The belt drive at a painting machine's foot needs a front cover. Fitters want to see the large pulley turn without removing it.

Datum: the lift shaft's axis at the bearing block's front face; x right, z up, depth forward.
- Shaft end: 50 forward. Pulley rims: up to 37 forward; radius 34.3 at the datum, 21.5 at (209, 16).
- Bearing block: x ±70, taller than the cover. Motor stand: front in the same plane, x 141 to 277, moving 3 each way.
- Deck: top at z = −30, 10 thick, from x = −121 to 293, front edge 53 forward. A well 7 deep, open to the front, takes the large pulley's rim. M4 threads in both side edges, 13 and 43 forward.
- A bellows tab hangs down to z = 42.
- Two belt screens close the drive's back: x −120 to −71 and 81 to 130, up to 2 forward, top at z = 39.
- Stay within 80 forward.

Paint is wiped off it daily. 120 a year.

Daily wiping calls for a surface without paint of its own, so I take 1.2 mm stainless 304, laser-cut and folded to a tray.

Its sides lie on the deck's two edges and are held there by four M4 screws. The front stands 58 forward. The top is at z = 41, 1 mm under the bellows tab, 2.3 clear of the small pulley's rim and 0.8 clear of the belt screens. A lower flange, 50 deep, passes 19 mm under the deck.

The sides are 75 deep. The top is cut back to 57 from x = −72 to 282, which leaves 1 mm before the block and the stand. Fully out, the stand's edge comes to x = 280; a cut that ended there would leave nothing for the folds' tolerance, so it runs 2 further.

A 62 mm eye shows the pulley, and an 80 mm glass is glued behind it. Centred on the shaft, that glass would reach z = 40 and foul the top, whose inside is at 39.8. So the eye sits 6 lower.

The model, in build123d:

```python
"""Foot housing. Its origin lies on the lift shaft's axis, in the front's outer face: x right, y down, z back toward the bearing block.
Constants ending in _Y count backward from the column's middle, those ending in _Z upward from the floor."""

import math
from functools import cache
from build123d import *

X, Y, Z = Vector(1, 0, 0), Vector(0, 1, 0), Vector(0, 0, 1)
CUT = Mode.SUBTRACT
DECK_Z, DECK_T, DECK_LEFT, DECK_RIGHT = 450, 10, -121, 293
COLUMN_W = 140
SHAFT_Z = 480
TENSION = 3
DRIVE_CENTRES, MOTOR_Z, MOTOR_Y = 209.6, 496, -110  # centres of a 580 belt
MOTOR_X = math.sqrt(DRIVE_CENTRES**2 - (MOTOR_Z - SHAFT_Z) ** 2)
STAND_W = 136
STAND_T = 12
HOUSING_T, HOUSING_Y, HOUSING_Z, HOUSING_H, HOUSING_D, HOUSING_EYE, HOUSING_SCREWS = 1.2, -180, 420, 101, 75, 62, (-165, -135)
HOUSING_EYE_DROP = 6


def aim(point, way=Z, x=None):
    """A place at point, with its z along way."""
    return Location(Plane(origin=point, z_dir=way, x_dir=x if x is not None else Y if abs(way.X) > 0.1 else X))


def outline(corners, radius=0, plane=Plane.XY):
    """A polygon as a sketch, with all its corners rounded by radius."""
    turning = sum(a[0] * b[1] - a[1] * b[0] for a, b in zip(corners, corners[1:] + corners[:1]))
    with BuildSketch(plane) as sketch:
        Polygon(*(corners if turning > 0 else corners[::-1]), align=None)
        if radius:
            fillet(sketch.vertices(), radius)
    return sketch.sketch


def bend_of(t):
    """Inside radius and k factor; thick 5052-H32 takes 1.5 t."""
    return (1.5 * t, 0.43) if t > 3 else (t, 0.38)


def setback(t):
    """The outside radius: a square bend starts so far from the flange's outside."""
    return bend_of(t)[0] + t


def allowance(t):
    """Length in the flat of a square bend."""
    radius, k = bend_of(t)
    return math.pi / 2 * (radius + k * t)


def unfolded(face, height, t):
    """Where a flange's point lies in the flat: the flange's outside stands at face, the point so high above the sheet's underside."""
    return face + height - 2 * setback(t) + allowance(t)


def fold(flat, t, bends):
    """Sheet metal from its flat pattern. Each bend (way, face) turns up a flange whose outside stands at face along way."""
    base, outside = flat, setback(t)
    for way, face in bends:
        hinge = aim(way * (face - outside), Z, way)
        beyond = (hinge.inverse() * flat) & outline([(0, -2000), (2000, -2000), (2000, 2000), (0, 2000)])
        zone = outline([(-1, -2000), (allowance(t), -2000), (allowance(t), 2000), (-1, 2000)])
        span = (beyond & zone).bounding_box()
        edge = outline([(span.min.Y, 0), (span.max.Y, 0), (span.max.Y, t), (span.min.Y, t)], plane=Plane.YZ)
        add(hinge * revolve(edge, Axis((0, 0, outside), -Y), 90, mode=Mode.PRIVATE))
        add(hinge * aim((outside, 0, outside - allowance(t)), -X, Z) * extrude(beyond - zone, t, dir=Z, mode=Mode.PRIVATE))
        base -= hinge * beyond
    extrude(base, t, dir=Z)


def foot_housing_flat():
    """The front lies flat, seen from inside: x as on the machine, y downward from the lift shaft."""
    t = HOUSING_T
    left, right, top, bottom = t - DECK_LEFT, DECK_RIGHT + t, HOUSING_Z + HOUSING_H - SHAFT_Z, SHAFT_Z - HOUSING_Z
    x0, x1, y0, y1 = 2 * t - left, right - 2 * t, 2 * t - top, bottom - 2 * t
    u0, u1, v0, v1 = -unfolded(left, HOUSING_D, t), unfolded(right, HOUSING_D, t), -unfolded(top, HOUSING_D, t), unfolded(bottom, 50, t)
    notch, n0, n1 = -unfolded(top, MOTOR_Y - STAND_T - 1 - HOUSING_Y, t), -COLUMN_W / 2 - 2, MOTOR_X + STAND_W / 2 + TENSION + 2
    blank = outline([(x0, y0), (x0, v0), (n0, v0), (n0, notch), (n1, notch), (n1, v0), (x1, v0), (x1, y0), (u1, y0), (u1, y1), (x1, y1), (x1, v1), (x0, v1), (x0, y1), (u0, y1), (u0, y0)])
    with BuildSketch() as flat:
        add(blank)
        with Locations((0, HOUSING_EYE_DROP)):
            Circle(HOUSING_EYE / 2, mode=CUT)
        with Locations(*[(s * unfolded(side, y - HOUSING_Y, t), SHAFT_Z - DECK_Z + DECK_T / 2) for s, side in ((-1, left), (1, right)) for y in HOUSING_SCREWS]):
            Circle(2.5, mode=CUT)
    return flat.sketch, t, [(Y, bottom), (-Y, top), (-X, left), (X, right)]


@cache
def make_foot_housing():
    flat = foot_housing_flat()
    with BuildPart() as part:
        fold(*flat)
    return part.part


result = make_foot_housing()
```
